The wheel-side half of a gearmotor housing closes on a finished case at z = 0; the output axis is the origin and x runs to the motor. The case has pegs 3 mm high, 1.8 mm across at (-8.2, ±8.2) and 1.4 at (24, ±8.8), and pilots for 1.7 mm tapping screws at (23.3, ±5.3). The output shaft, about 5.4 mm across, brings up to 15 N, at no more than 190 rpm. Its gear has a recess 10 mm wide with its floor at z = 6.3, and the wheel's hub starts at z = 10.3. A 2 mm pin at x = 11.25 ends at z = 9.8; the nylon gear on it ends at 7.8 and swells in damp air. M3 heads bear at (21, ±8.75) on a face at z = 9.3. The motor, 20.1 mm across and 15.1 over its flats, has its face at x = 25.8, with a nose 6.15 across and 1.6 long in the middle. A strap 0.8 thick hooks on outside at x = 31.5, stretched by 0.4 mm. Make 40,000 a year.

The wheel overhangs this half, so its bearing matters most. The wall alone would give 1.2 mm. I run a boss down into the gear's recess, to 0.15 mm from its floor, and a ring 0.6 mm outward, which stops 0.4 mm short of the hub. After the lead-in, 3.15 mm bears, at about 0.9 MPa.

The pin ends outside the face, so a pip 4 mm across covers it and leaves 0.2 mm beyond its end. The floor lies at z = 8.1, which gives the nylon gear 0.3 mm to swell.

It's injection moulded in ABS with 1.2 mm walls round the gears, parted at the meeting face. Peg sockets clear by 0.05 mm a side. The tapping screws' heads sink to a seat at z = 7.3, below the face. Half a collar takes the motor by its flat, and a hook takes the strap.

The model, in CadQuery:

```python
"""Gear cover. The half toward the wheel; its pip takes the gear pin's end."""

import cadquery as cq
from math import radians, sqrt, tan

DRAFT = 1  # degrees, on moulded walls
PLAY = 0.2  # on the diameter of moulded running fits
SEAT_PLAY = 0.05  # a side, where one piece only locates another
END_PLAY = 0.15
LEAD_IN = 0.3
BOX_L, BOX_H, BOX_W, BOX_WALL, BOX_CORNER, BOX_EDGE = 37, 22.4, 18.6, 1.2, 4, 0.4
BOX_DRAFT = 0.6
BOX_NOSE = -BOX_H / 2
BOX_END = BOX_NOSE + BOX_L
BOX_SIDE = BOX_W / 2
BOX_FLOOR = BOX_SIDE - BOX_WALL
MOUNT_X, MOUNT_Y, MOUNT_HOLE, MOUNT_BOSS_D = 21, 8.75, 3.1, 5.2  # for M3
TAB_L, TAB_W, TAB_T, TAB_HOLE = 5, 5, 2.6, 2
COLLAR_L, COLLAR_D, COLLAR_WALL, COLLAR_BLEND = 12.5, 22.2, 0.9, 2.5
COLLAR_END = BOX_END + COLLAR_L
HOOK_X, HOOK_L, HOOK_W, HOOK_LIP, HOOK_GAP, HOOK_T, HOOK_WINDOW = 31.5, 3.2, 4.8, 0.8, 0.9, 1, 1.2
PEG_AT = 8.2
PEG_D = 1.8
PEG_L = 3
PEG_BOSS_D = 3.6
CASE_SCREW_X, CASE_SCREW_Y, CASE_SCREW_BOSS_D = 23.3, 5.3, 4.4
CASE_SCREW_D = 1.7
CASE_SCREW_SINK_D = 3.4
CASE_SCREW_SEAT = 7.3
END_PEG_X, END_PEG_Y, END_PEG_D = 24, 8.8, 1.4  # the pair of pegs at the motor's end
PIP_D, PIP_H = 4, 1.9
PIN_L = 18
PIN_FOOT = -8.2
PIN_SEAT_D = 2.02
PIN_BOSS_D = 4.4
SHAFT_BOSS_D, BEARING_RING_H = 7.8, 0.6  # the wheel-side bearing runs on into a ring outside the cover
MODULE, CROWN_PINION_TEETH, IDLER_TEETH = 0.5, 9, 36
PIN_X = MODULE * (CROWN_PINION_TEETH + IDLER_TEETH) / 2
OUTPUT_WEB_T = 1.3
OUTPUT_BACK = 5
OUTPUT_WEB = OUTPUT_BACK + OUTPUT_WEB_T
SHAFT_D = 5.4
SHAFT_OUT = 9
SHAFT_FLAT_L = 8
SHAFT_END = BOX_SIDE + SHAFT_OUT
SHAFT_SHOULDER = SHAFT_END - SHAFT_FLAT_L
MOTOR_D = 20.1
MOTOR_FLATS = 15.1
MOTOR_NOSE_D = 6.15
COLLAR_FLAT = MOTOR_FLATS / 2 + SEAT_PLAY + COLLAR_WALL


def lean(height, angle=DRAFT):
    """How far a drafted wall leans over that height."""
    return height * tan(radians(angle))


def journal(z):
    """The output shaft's radius, with z counted away from the wheel: at height z in this cover it is journal(-z), and tapers toward the wheel."""
    return SHAFT_D / 2 + lean(SHAFT_SHOULDER + z, BOX_DRAFT)


def both_sides(x, y):
    return [(x, y), (x, -y)]


def drafted_rounds(places, radius, height, z=0, draft=BOX_DRAFT):
    """Round pieces that stand on height z, with the given radius at their foot."""
    return cq.Workplane("XY", origin=(0, 0, z)).pushPoints(places).circle(radius).extrude(height, taper=draft)


def lead_in(diameter, mouth, way):
    """What a chamfer takes from the mouth of a bore, which runs from there along the vector way."""
    return cq.Solid.makeCone(diameter / 2 + LEAD_IN, diameter / 2 - LEAD_IN, 2 * LEAD_IN, cq.Vector(mouth), cq.Vector(way))


def box_block(inset, height):
    outline = (
        cq.Sketch()
        .push([(BOX_NOSE + BOX_L / 2, 0)])
        .rect(BOX_L - 2 * inset, BOX_H - 2 * inset)
        .reset()
        .vertices("<X")
        .fillet(BOX_CORNER - inset)
    )
    return cq.Workplane("XY").placeSketch(outline).extrude(height, taper=BOX_DRAFT)


def collar_section(diameter, flat, x):
    """The collar across x: round, with flats toward +z and -z."""
    r = diameter / 2
    y = sqrt(r**2 - flat**2)
    return (
        cq.Workplane("YZ", origin=(x, 0, 0))
        .moveTo(-y, flat)
        .lineTo(y, flat)
        .threePointArc((r, 0), (y, -flat))
        .lineTo(-y, -flat)
        .threePointArc((-r, 0), (-y, flat))
        .close()
    )


def motor_seat(x, wider=0):
    """The room that the collar leaves for the motor's can, across x."""
    return collar_section(MOTOR_D + 2 * (SEAT_PLAY + wider), MOTOR_FLATS / 2 + SEAT_PLAY + wider, x)


def housing_half(shaft_boss, pin_boss, ring=0):
    """What both halves share, above the face z = 0 at which they meet. The two inner bosses end at the given heights; a ring lengthens the bearing outward."""
    half = box_block(0, BOX_SIDE).faces(">Z").edges().fillet(BOX_EDGE)

    # Collar, which takes the motor by its flats
    collar = (
        collar_section(COLLAR_D, COLLAR_FLAT, BOX_END - BOX_WALL)
        .extrude(BOX_L)
        .edges("|X")
        .fillet(COLLAR_BLEND)
        .intersect(cq.Workplane("XY").rect(2 * COLLAR_END, 2 * BOX_H).extrude(BOX_SIDE, taper=BOX_DRAFT))
    )
    seat_limit = (
        cq.Workplane("XY", origin=(BOX_END - lean(END_PLAY, BOX_DRAFT) + BOX_L / 2, 0, -END_PLAY))
        .rect(BOX_L, 2 * BOX_H)
        .extrude(BOX_SIDE, taper=BOX_DRAFT)
    )
    seat = motor_seat(BOX_END - BOX_WALL).extrude(BOX_L).intersect(seat_limit)
    mouth = cq.Solid.makeLoft([motor_seat(COLLAR_END - 2 * LEAD_IN).val(), motor_seat(COLLAR_END, LEAD_IN).val()], True)
    half = half.union(collar).cut(seat).cut(mouth)

    # Nose tab
    tab = (
        cq.Workplane("XY", origin=(BOX_NOSE - TAB_L, 0, 0))
        .box(TAB_L + BOX_WALL, TAB_W, TAB_T / 2, centered=(False, True, False))
        .edges("|Z")
        .fillet(BOX_EDGE)
        .faces(">Z")
        .workplane(origin=(BOX_NOSE - TAB_L / 2, 0, 0))
        .hole(TAB_HOLE)
    )
    half = half.union(tab)

    # Gear room, and in it the bosses of shaft, pin, pegs and screws
    room = box_block(BOX_WALL, BOX_FLOOR)
    bosses = [
        ([(0, 0)], SHAFT_BOSS_D, shaft_boss),
        ([(PIN_X, 0)], PIN_BOSS_D, pin_boss),
        (both_sides(-PEG_AT, PEG_AT), PEG_BOSS_D, 0),
        (both_sides(MOUNT_X, MOUNT_Y), MOUNT_BOSS_D, 0),
        (both_sides(CASE_SCREW_X, CASE_SCREW_Y), CASE_SCREW_BOSS_D, 0),
        (both_sides(END_PEG_X, END_PEG_Y), PEG_BOSS_D, 0),
    ]
    for places, diameter, height in bosses:
        room = room.cut(drafted_rounds(places, diameter / 2, BOX_SIDE - height, height, -BOX_DRAFT))
    half = half.cut(room)

    # Bearing bore, mounting holes, lead-ins and the seat of the motor's nose
    if ring:
        half = half.union(drafted_rounds([(0, 0)], SHAFT_BOSS_D / 2, ring, BOX_SIDE, DRAFT))
    nose_seat = (
        cq.Workplane("YZ", origin=(BOX_END, 0, 0))
        .circle(MOTOR_NOSE_D / 2 + SEAT_PLAY)
        .extrude(2 * BOX_WALL, both=True)
    )
    half = (
        half.cut(drafted_rounds([(0, 0)], journal(0) + PLAY / 2, BOX_SIDE + ring))
        .cut(drafted_rounds(both_sides(MOUNT_X, MOUNT_Y), MOUNT_HOLE / 2 + lean(BOX_SIDE, BOX_DRAFT), BOX_SIDE + ring))
        .cut(lead_in(2 * journal(-shaft_boss) + PLAY, (0, 0, shaft_boss), (0, 0, 1)))
        .cut(lead_in(PIN_SEAT_D, (PIN_X, 0, pin_boss), (0, 0, 1)))
        .cut(nose_seat)
        .cut(lead_in(MOTOR_NOSE_D + 2 * SEAT_PLAY, (BOX_END, 0, 0), (-1, 0, 0)))
    )

    # Hook for the strap, with a window under its lip for the mould
    top = COLLAR_FLAT + HOOK_GAP + HOOK_T
    hook = (
        cq.Workplane("XZ")
        .moveTo(HOOK_X + HOOK_L, COLLAR_FLAT)
        .lineTo(HOOK_X, COLLAR_FLAT)
        .lineTo(HOOK_X, top - HOOK_T)
        .lineTo(HOOK_X - HOOK_LIP, top - HOOK_T)
        .lineTo(HOOK_X - HOOK_LIP, top)
        .lineTo(HOOK_X, top)
        .tangentArcPoint((HOOK_X + HOOK_L, COLLAR_FLAT), relative=False)
        .close()
        .extrude(HOOK_W / 2, both=True)
    )
    window = cq.Workplane("XY", origin=(HOOK_X - HOOK_WINDOW, 0, 0)).box(
        HOOK_WINDOW, HOOK_W, COLLAR_FLAT, centered=(False, True, False)
    )
    return half.union(hook).cut(window)


def head_seats():
    """What the cover's face leaves free for the heads of the case screws."""
    return (
        cq.Workplane("XY", origin=(0, 0, CASE_SCREW_SEAT))
        .pushPoints(both_sides(CASE_SCREW_X, CASE_SCREW_Y))
        .circle(CASE_SCREW_SINK_D / 2)
        .extrude(BOX_SIDE)
    )


cover = (
    housing_half(OUTPUT_WEB + END_PLAY, BOX_FLOOR, BEARING_RING_H)
    .union(drafted_rounds([(PIN_X, 0)], PIP_D / 2, PIP_H, BOX_SIDE, DRAFT))
    .edges(">Z")
    .fillet(BOX_EDGE)
    .cut(cq.Workplane("XY").center(PIN_X, 0).circle(PIN_SEAT_D / 2).extrude(PIN_FOOT + PIN_L + PLAY))
)
holes = [
    (both_sides(-PEG_AT, PEG_AT), PEG_D / 2 + SEAT_PLAY + lean(PEG_L, BOX_DRAFT)),
    (both_sides(END_PEG_X, END_PEG_Y), END_PEG_D / 2 + SEAT_PLAY + lean(PEG_L, BOX_DRAFT)),
    (both_sides(CASE_SCREW_X, CASE_SCREW_Y), (CASE_SCREW_D + PLAY) / 2 + lean(CASE_SCREW_SEAT, BOX_DRAFT)),
]
for places, radius in holes:
    cover = cover.cut(drafted_rounds(places, radius, BOX_FLOOR))

result = cover.cut(head_seats())
```
